The deck is the top of a patrol rover's body and its cargo floor: 150 kg, spread between two cross members at y = -460 and -75. The datum is the middle of the body, with y rearward. Side rails run at x = ±296 in a body 620 mm wide, and fall away by 4° ahead of y = -478 to a lamp panel at y = -590. Further cross members lie at y = 75 and 212, and a welded rib supports the sheet at y = -268. M5 screws enter the rails at y = -547, -415, -215, -15 and 185, and the front cross member at x = 0 and ±227. A camera stands on four M8 screws, 150 mm square about the datum. From y = 226 a rear cover rises 25 mm at 40°, screwed through at x = ±296. Rain must not get in under it. 40 a year.

Cargo sets the gauge. Spread over the 385 x 592 mm bay, 1,470 N is 0.0065 N/mm². With the rib halving the bay to about 192 mm, a 1.5 mm sheet sees about 75 MPa; DC01 yields at 140 or more. The sheet is laser-cut, folded twice and powder coated after the rib is spot-welded on.

The first fold, 4° at y = -478, follows the rails and lets rain run off forward. The second turns the rear edge up by 40°, parallel to the rear cover's slope and 35 mm long. The cover laps over this upstand, so water would have to climb 22 mm to get over its edge, but only 12 mm to reach the two screw holes in it. A foam strip in the lap, squeezed from 1.5 mm to 1, bars both ways.

Fifteen 5.5 mm holes take the M5 screws, two of them in the upstand, and four 9 mm holes pass the camera's M8 screws into the frame. There is no large opening under the camera to weaken or seal.

The model, in OpenSCAD:

```openscad
// Deck. x and y are the brief's; z is counted from the floor, and the sheet's top lies at 360.

$fn = 96;

SKIN = 1.5;
BEND_R = 2;
TUBE = 25;
HALF = 310;
END_Y = 590;
DECK_Z = 360;
CREASE_Y = 478;
BROW_SLOPE = 4;
HUMP_Y = 226;
HUMP_SLOPE = 40;
NUT_HEAD = 1;
FOAM_GAP = 1;
DECK_SCREW_Y = [-415, -215, -15, 185];
ROW_SCREW_X = [-227, 0, 227];
BROW_SCREW_Y = -547;
FRONT_CROSS_Y = -460;
CAP_T = 6;
CLEAR_5 = 5.5;
CLEAR_8 = 9;
RAIL_X = HALF - SKIN - TUBE / 2;
RAIL_Z = DECK_Z - SKIN - NUT_HEAD;
POST_FACE_Y = END_Y - SKIN - NUT_HEAD;
FOOT_BOLTS = 150;
SIDES = [-1, 1];

// A hole from the origin, depth into the piece.
module pierce(d, depth) {
    translate([0, 0, -depth]) cylinder(d = d, h = depth + 1);
}

function heading(a, b) = atan2(b[1] - a[1], b[0] - a[0]);
function right(a) = [sin(a), -cos(a)];

// One face of a folded sheet, at depth d below the points, with its bends rounded.
function sheet_face(points, t, r, d) =
    let (n = len(points),
         ways = [for (k = [0 : n - 2]) heading(points[k], points[k + 1])])
    concat(
        [points[0] + d * right(ways[0])],
        [for (k = [1 : n - 2])
            let (a = ways[k - 1], b = ways[k], s = sign(b - a),
                 near_r = s > 0 ? r : r + t,
                 centre = points[k] - s * near_r / cos((b - a) / 2) * right((a + b) / 2))
            for (i = [0 : 12]) centre + (s * near_r + d) * right(a + (b - a) * i / 12)],
        [points[n - 1] + d * right(ways[n - 2])]
    );

// The section of a folded sheet: one face follows the points, and the metal lies on their right.
module strip(points, t, r = BEND_R) {
    near = sheet_face(points, t, r, 0);
    far = sheet_face(points, t, r, t);
    polygon(concat(near, [for (i = [len(far) - 1 : -1 : 0]) far[i]]));
}

// The frame's top, ahead of the deck's crease.
function brow_z(y) = RAIL_Z - (-y - CREASE_Y) * tan(BROW_SLOPE);

LAP_Y = HUMP_Y + (SKIN + FOAM_GAP) / sin(HUMP_SLOPE);  // the deck turns up here, and reaches under the hump cover
HUMP_RAIL_Y = LAP_Y + (TUBE - SKIN - NUT_HEAD) / tan(HUMP_SLOPE) + (SKIN + CAP_T) / sin(HUMP_SLOPE);
BROW_RAIL_Y = TUBE - POST_FACE_Y;

module deck_screws() {
    for (s = SIDES, y = DECK_SCREW_Y)
        translate([s * RAIL_X, y, DECK_Z]) children();
    for (x = ROW_SCREW_X)
        translate([x, FRONT_CROSS_Y, DECK_Z]) children();
    for (s = SIDES)
        translate([s * RAIL_X, BROW_RAIL_Y, brow_z(BROW_RAIL_Y)])
            rotate([BROW_SLOPE, 0, 0])
                translate([0, BROW_SCREW_Y - BROW_RAIL_Y, NUT_HEAD + SKIN]) children();
}

module cap_screws() {
    for (s = SIDES)
        translate([s * RAIL_X, HUMP_RAIL_Y - TUBE / 2 / tan(HUMP_SLOPE), RAIL_Z + TUBE / 2])
            rotate([HUMP_SLOPE, 0, 0])
                translate([0, -CAP_T / 2 / tan(HUMP_SLOPE), CAP_T + SKIN]) children();
}

module camera_bolts() {
    for (i = SIDES, j = SIDES)
        translate([i * FOOT_BOLTS / 2, j * FOOT_BOLTS / 2, DECK_Z]) children();
}

rise = TUBE - SKIN - FOAM_GAP;  // the upstand under the hump cover

module deck() {
    difference() {
        rotate([90, 0, 90])
            linear_extrude(height = 2 * HALF, center = true)
                strip([
                    [-END_Y, DECK_Z - (END_Y - CREASE_Y) * tan(BROW_SLOPE)],
                    [-CREASE_Y, DECK_Z],
                    [LAP_Y, DECK_Z],
                    [LAP_Y + rise / tan(HUMP_SLOPE), DECK_Z + rise]
                ], SKIN);
        deck_screws() pierce(CLEAR_5, 3);
        cap_screws() pierce(CLEAR_5, 3);
        camera_bolts() pierce(CLEAR_8, 3);
    }
}

deck();
```
